Please design the grating head for an electric coconut grater. The operator presses half a coconut, 90 to 130 mm across inside, over it with up to 40 N and rolls the shell until it is clean. Shreds should be no thicker than 2 mm.

The head screws onto a spindle with a flat shoulder 32 mm across and an M16 × 2 right-hand stud, 28 mm long. Seen from the operator's side it turns anticlockwise at 1,420 rpm, and the motor can stall at 6.5 N m. A basin surrounds it, with its wall 169 mm or more from the axis.

It comes off for washing with ordinary hand tools, while a spanner holds the spindle. After a stall the thread will be tight. It lives in coconut juice and touches food. The run is 1,500 a year.

The flesh lines a bowl-shaped shell, so the head is a dome: 65 mm across, 82 long, with a 26 mm nose radius to reach the bottom. Over the teeth it is 68.6 mm and still rolls inside a 90 mm shell.

There are 227 four-sided points, 1.6 to 1.8 mm proud, in rings 7.5 mm apart. The smooth surface between them limits the bite. Cutting so many would be slow, so the head is investment cast in 304 stainless, in one piece without seams. Each tooth leans halfway towards the draw of its part of the wax die.

The back is faced and tapped in one chucking, so it seats square on the shoulder. The thread is 32 mm deep for the 28 mm stud, and blind, so the nose stays closed. Rotation tightens it.

A band at the back is left without teeth. Two 6.5 mm holes there, 16 deep, take a 6 mm bar: 50 N at 130 mm from the axis gives the 6.5 N m of a stall.

The part in CadQuery (millimetres):

```python
"""Head."""

import cadquery as cq
from math import cos, radians, sin, tan

HEAD_D = 65
HEAD_L = 82
NOSE_R = 26
NOSE_ANGLE = 49
TOOTH_H, TOOTH_TIP, TOOTH_FLANK, TOOTH_ROOT = 1.8, 0.3, 25, 1.2  # four-sided points
RING_PITCH, RING_TEETH, NOSE_RINGS = 7.5, [1, 6, 12, 16] + [24] * 8, 3
TOMMY_D, TOMMY_Z, TOMMY_DEPTH = 6.5, 7.5, 16  # a 6 mm bar in the smooth band unscrews the head
STUD_D = 16
STUD_PITCH = 2
THREAD_DEPTH = 32
TAP_DRILL_DEPTH = 40
CHAMFER = 0.5


def head_outline():
    """From the nose to the back, as radius and height: nose arc, flank arc, cylinder."""
    angle = radians(NOSE_ANGLE)
    knee = NOSE_R * sin(angle)
    flank = (HEAD_D / 2 - knee) / (1 - sin(angle))
    centre = HEAD_L - NOSE_R
    return (
        cq.Workplane("XZ")
        .moveTo(0, HEAD_L)
        .threePointArc(
            (NOSE_R * sin(angle / 2), centre + NOSE_R * cos(angle / 2)),
            (knee, centre + NOSE_R * cos(angle)),
        )
        .tangentArcPoint((HEAD_D / 2, centre + (NOSE_R - flank) * cos(angle)), relative=False)
        .lineTo(HEAD_D / 2, 0)
    )


def tooth_seats():
    """A plane on the head's surface for each tooth, its z pointing out."""
    outline, seats = head_outline().wire().val(), []
    for ring, count in enumerate(RING_TEETH):
        u = ring * RING_PITCH / outline.Length()
        at, along = outline.positionAt(u), outline.tangentAt(u)
        first = cq.Plane((at.x, 0, at.z), xDir=(0, 1, 0), normal=(-along.z, 0, along.x)).location
        for angle in (360 * (k + 0.5) / count for k in range(count)):
            seat = cq.Plane(cq.Location((0, 0, 0), (0, 0, 1), angle) * first)
            side = radians(90 * round(angle / 90))
            draw = cq.Vector(0, 0, 1) if ring < NOSE_RINGS else cq.Vector(cos(side), sin(side), 0)
            lean = seat.zDir + draw  # halfway to where its part of the wax die draws
            seats.append(cq.Plane(seat.origin, xDir=seat.yDir.cross(lean), normal=lean))
    return seats


def drilled(d, depth):
    """The room that a 118 degree drill leaves, down from z = 0."""
    return (
        cq.Workplane("XZ")
        .polyline([(0, 0), (0, -depth - d / 2 / tan(radians(59))), (d / 2, -depth), (d / 2, 0)])
        .close()
        .revolve(360, (0, 0, 0), (0, 1, 0))
    )


def head_casting():
    base = TOOTH_TIP + 2 * (TOOTH_H + TOOTH_ROOT) * tan(radians(TOOTH_FLANK))
    tooth = (
        cq.Workplane("XY", origin=(0, 0, -TOOTH_ROOT))
        .rect(base, base)
        .extrude(TOOTH_H + TOOTH_ROOT, taper=TOOTH_FLANK)
        .val()
    )
    teeth = cq.Workplane("XY").newObject([tooth.moved(seat.location) for seat in tooth_seats()])
    return head_outline().lineTo(0, 0).close().revolve(360, (0, 0, 0), (0, 1, 0)).union(teeth)


casting, pilot, tommy = head_casting(), drilled(STUD_D - STUD_PITCH, TAP_DRILL_DEPTH), drilled(TOMMY_D, TOMMY_DEPTH)
head = (
    casting.faces("<Z")
    .edges()
    .chamfer(CHAMFER)
    .cut(pilot.rotate((0, 0, 0), (1, 0, 0), 180))
    .faces("<Z")
    .workplane(origin=(0, 0, 0))
    .cskHole(STUD_D, STUD_D + 2 * CHAMFER, 90, THREAD_DEPTH)  # M16 right hand, on food-grade paste: cutting tightens it
)
for side in (-1, 1):
    head = head.cut(
        tommy.rotate((0, 0, 0), (1, 0, 0), -side * 90).translate((0, side * HEAD_D / 2, TOMMY_Z))
    )

result = head
```
